A toy gearmotor's plastic output shaft needs a strong core, which is moulded in. Datum: the shaft's outer end, outboard positive, in mm.

- The plastic runs from -11.3 to 0. Its outer 4.3 mm is only 4.8 thick across two flats.
- Inboard, the core turns in a blind hole of 2.06 diameter, from -14.9 to -21.3. An idle gear with a 2.06 bore runs on it from -14.9 to -11.5.
- Outboard, it holds a 1.6 wheel web, a 0.5 washer and a 4 mm M3 lock nut, and must end before +7.
- The nut is tightened to 0.15 N m, about 250 N of pull. The core must neither turn nor draw out of the plastic.
- A child's weight puts up to 25 N across the shaft at +2.5. The shaft's main bearing is centred at -6.3.
- 40,000 a year, indoors.

One steel piece does three jobs along its 27.5 mm. The tail is 2 mm in diameter and 10.2 mm long, and runs in the idle gear and the blind hole with 0.06 mm of play. It ends 0.3 mm short of the bottom, so it never rubs there.

A cone leads up to the 3 mm shank inside the plastic, leaving 0.9 mm of wall at the flats. A knurl stops the shank turning. A groove 1 mm long and 2.4 mm in diameter fills with plastic and, with the knurl, resists the nut's pull; a pull test should confirm it. Beyond the shaft are 6.5 mm of M3 thread, 0.4 mm more than the stack needs.

The side load puts 25 × 8.8 / 11.8 = 19 N on the tail. Over 6.8 mm that bends it to about 160 MPa, which C10C carries.

Tail and thread blank are extruded cold, then thread, groove and knurl are rolled, with no metal cut away. Zinc plating protects it.

The part in OpenSCAD (millimetres):

```openscad
// Wheel stud. The wheel's steel axle. z = 0 is its inboard end, 21 inboard of
// the shaft's outer end, and z runs outboard: a tail that runs in the idle gear
// and the blind hole, a grooved and knurled shank inside the moulded shaft, and
// M3 beyond; the knurl is drawn plain

$fn = 96;

LEAD_IN = 0.3;
M3 = 3;
RELIEF_D = 2.4;
PIN_D = 2;
AXLE_TAIL = 10.2;
AXLE_CONE = 1;
AXLE_GROOVE = [12, 13];
AXLE_STUD_L = 27.5;

tail = PIN_D / 2;
shank = M3 / 2;
low = AXLE_GROOVE[0];
high = AXLE_GROOVE[1];

// A closed outline of (radius, z) points, revolved about z.
rotate_extrude()
    polygon([
        [0, 0],
        [tail - LEAD_IN / 2, 0],
        [tail, LEAD_IN],
        [tail, AXLE_TAIL],
        [shank, AXLE_TAIL + AXLE_CONE],
        [shank, low],
        [RELIEF_D / 2, low],
        [RELIEF_D / 2, high],
        [shank, high],
        [shank, AXLE_STUD_L - LEAD_IN],
        [shank - LEAD_IN, AXLE_STUD_L],
        [0, AXLE_STUD_L]
    ]);
```
